- A fixed axle across a mower's frame, on which the tube that lifts the cutting deck turns.
- Datum: the middle of the machine.
- Two hollow side rails, 30 mm wide with 2 mm walls, have their outer faces 331.8 mm to each side. Both walls have 16.5 mm holes in line.
- The lift tube turns on two plastic bushes with a 16 mm bore. They are centred 292.5 mm to each side and get no grease.
- It is fitted from outside, after the tube is in place, and must come out again for service.
- M8 washers, 24 mm across, lie on the rails' outer faces.
- Load: up to 2.1 kN on one bush if the lift jams on one side.
- The tube turns slowly and seldom, through 97 degrees, in wet grass.
- One per machine, 150 a year.

Plastic bushes want a smooth surface that stays smooth in the wet. Ground 304 bar of 16 mm has it as bought, so the length of the axle needs no machining, only its ends.

The bushes sit close to the rails, 9.3 mm from their inner faces. A jam bends the axle with 2,100 x 9.3 = 20 N m, and with a section modulus of 402 mm³ that is 49 MPa, so a solid bar has strength to spare.

It is 663 mm long, 0.3 mm short of each rail's outer face, so the washers seat on the rails and not on the bar. Each end is tapped M8, 18 mm deep, for a screw that holds its washer. With no head or collar, the axle slides in or out from either side. Chamfers of 1.5 mm help it find the four rail walls and spare the bushes.

CAD program (FreeCAD, mm):

```python
"""Lift axle: z runs along it, across the machine, and z = 0 is the machine's middle."""

import FreeCAD as App
import Part
from FreeCAD import Vector

SHEET = 1.2
HALF_WIDTH = 333
RAIL_OUT = HALF_WIDTH - SHEET
POST_D = 16
END_THREAD = 18
LIFT_AXLE_LENGTH = 2 * RAIL_OUT - 0.6
PITCH = {3: 0.5, 4: 0.7, 5: 0.8, 6: 1, 8: 1.25, 10: 1.5}
SIDES = (-1, 1)  # the axle's two ends


def turned(profile):
    """A solid of revolution about z through (radius, height) corners."""
    points = [Vector(r, 0, z) for r, z in profile]
    face = Part.Face(Part.makePolygon(points + points[:1]))
    return face.revolve(Vector(0, 0, 0), Vector(0, 0, 1), 360)


def facing(origin, z_dir):
    """The place whose z points along z_dir."""
    return App.Placement(Vector(*origin), App.Rotation(Vector(0, 0, 1), Vector(*z_dir)))


def solid_profile(outside):
    return [(0, outside[0][1]), *outside, (0, outside[-1][1])]


def tapped(d, depth):
    """What drill and tap take out of a blind hole that starts at z = 0 and goes down."""
    core, drilled = (d - PITCH[d]) / 2, depth + 3 * PITCH[d]
    return turned([(0, 0), (d / 2, 0), (d / 2, -depth), (core, -depth), (core, -drilled), (0, -drilled - 0.6 * core)])


def rod_profile(low, high, lead):
    r = POST_D / 2
    return [(r - lead, low), (r, low + lead), (r, high - lead), (r - lead, high)]


def axle_profile():
    return rod_profile(-LIFT_AXLE_LENGTH / 2, LIFT_AXLE_LENGTH / 2, 1.5)


axle = turned(solid_profile(axle_profile()))  # ground bar
for end in SIDES:
    place = facing((0, 0, end * LIFT_AXLE_LENGTH / 2), (0, 0, end))
    axle = axle.cut(tapped(8, END_THREAD).transformed(place.toMatrix()))

result = axle
Part.show(result)
```
